A classroom robot carries a 9 V block battery on edge, and something must hold it down yet let a student change it without tools. That is this part, 5,000 a year.

Set z = 0 on the plastic deck and y = 0 at the battery's front face, y to the rear.
- Battery: 45.5 wide, 17.5 deep, 26.5 high, about 45 g, with 2 mm rounded edges. Walls guide its ends, and a 2 mm rib stands behind its foot. It leaves by lifting 2.2 mm and sliding to the rear.
- Deck: at y = −6.25 there are pilot holes for 2.9 mm tapping screws at x = ±8, and pegs 2.8 mm across at x = ±2.8.
- Above: a circuit board's pins reach down to z = 34.8, as far back as y = 8.75.

Expect several battery changes a week.

The clip must give by the 2.2 mm lift and return every time, so it is a spring: 301 stainless strip, 0.4 mm thick and 24 mm wide, stamped and bent. A foot lies on the deck, an upright rises in front of the battery, and a jaw reaches over the top. The upright bends too, which keeps the spring soft.

At the jaw's end a hook dips about 1.1 mm behind the battery's top edge. Beyond it, a 10 mm lip leads the next battery in. With the clip free it rises at about 41°, and its end is 1.7 mm above the point where the lifted battery meets it; an 8 mm lip would leave only 0.4 mm.

A level jaw with its underside at z = 26.5 would only touch the battery and not press it down. So the free jaw slopes down by 4.4°, which puts the hook 1.5 mm lower, and the battery lifts it level. The jaw then presses with about 3 N, over six times the battery's weight. This load leans the top of the upright about 0.9 mm forward, so the jaw is 1 mm longer than the battery alone would need; without that, the hook's slope would ride up on the battery's rear edge.

On entry the hook rises 2.2 + 1.1 + 1.5 = 4.8 mm, which takes about 8 N. A 10 mm slot parts the jaw into two 7 mm fingers. The highest stress is across the foot's four holes: at most 8.0 × 25.5 / 0.30 = 680 MPa, about seven tenths of the yield of hard strip.

Two 3 mm holes fit over the pegs, so the foot cannot turn while its screws are driven. At rest the jaw's top is 7.9 mm below the board's pins.

CAD program (build123d, mm):

```python
"""Battery clip. The upright's rear face is y = 0, 0.1 mm in front of the battery, and the foot lies on z = 0.
BATTERY_Y and CLIP_HOLE_Y count from the robot's wheel axis. The clip is drawn free; the battery lifts its jaw level."""

import math
from build123d import *

SIDES = (1, -1)  # the robot's left, then its right
M3_CLEAR = 3.4
PEG_HOLE = 3
BATTERY_H = 26.5
BATTERY_T = 17.5
BATTERY_Y = 66
CLIP_T, CLIP_R, CLIP_W, CLIP_FOOT_L, CLIP_JAW_L, CLIP_CORNER = 0.4, 1.6, 24, 10.5, 17.3, 2
CLIP_PRELOAD_ANGLE = 4.4  # the free jaw slopes down by this, so that it presses on the battery
CLIP_HOOK_L, CLIP_HOOK_ANGLE, CLIP_LIP_L, CLIP_LIP_ANGLE = 2.8, -35, 10, 45  # the hooks drop behind the battery, and the lips lead it in; angles from the jaw
CLIP_SLOT_W, CLIP_SLOT_Y = 10, 4  # parts the jaw into two fingers
CLIP_Y, CLIP_JAW_Z = BATTERY_Y - BATTERY_T / 2 - 0.1, BATTERY_H
CLIP_SCREW_X, CLIP_PEG_X, CLIP_HOLE_Y = 8, 2.8, 51
CLIP_SCREWS, CLIP_PEGS = [[(s * x, CLIP_HOLE_Y) for s in SIDES] for x in (CLIP_SCREW_X, CLIP_PEG_X)]


def polar(radius, angle):
    return radius * math.cos(math.radians(angle)), radius * math.sin(math.radians(angle))


mid = CLIP_T / 2
corner = Vector(-mid, CLIP_JAW_Z + mid)
jaw_end = corner + polar(CLIP_JAW_L + mid, -CLIP_PRELOAD_ANGLE)
hook = jaw_end + polar(CLIP_HOOK_L, CLIP_HOOK_ANGLE - CLIP_PRELOAD_ANGLE)
lip_end = hook + polar(CLIP_LIP_L, CLIP_LIP_ANGLE - CLIP_PRELOAD_ANGLE)
with BuildPart() as clip:
    with BuildSketch(Plane.YZ):
        with BuildLine():
            FilletPolyline((-CLIP_FOOT_L, mid), (-mid, mid), corner, jaw_end, hook, lip_end, radius=CLIP_R + mid)
        trace(line_width=CLIP_T)
    extrude(amount=CLIP_W / 2, both=True)
    with BuildSketch(), Locations((0, CLIP_SLOT_Y)):
        RectangleRounded(CLIP_SLOT_W, 2 * CLIP_JAW_L, CLIP_CORNER, align=(Align.CENTER, Align.MIN))
    extrude(amount=2 * CLIP_JAW_Z, mode=Mode.SUBTRACT)
    ends = clip.edges().filter_by(lambda e: abs(e.length - CLIP_T) < 0.01).group_by(Axis.Y)
    fillet(ends[0] + ends[-1], CLIP_CORNER)
    for places, diameter in ((CLIP_SCREWS, M3_CLEAR), (CLIP_PEGS, PEG_HOLE)):
        with Locations(*[(x, y - CLIP_Y) for x, y in places]):
            Hole(diameter / 2, CLIP_R)

result = clip.part
```
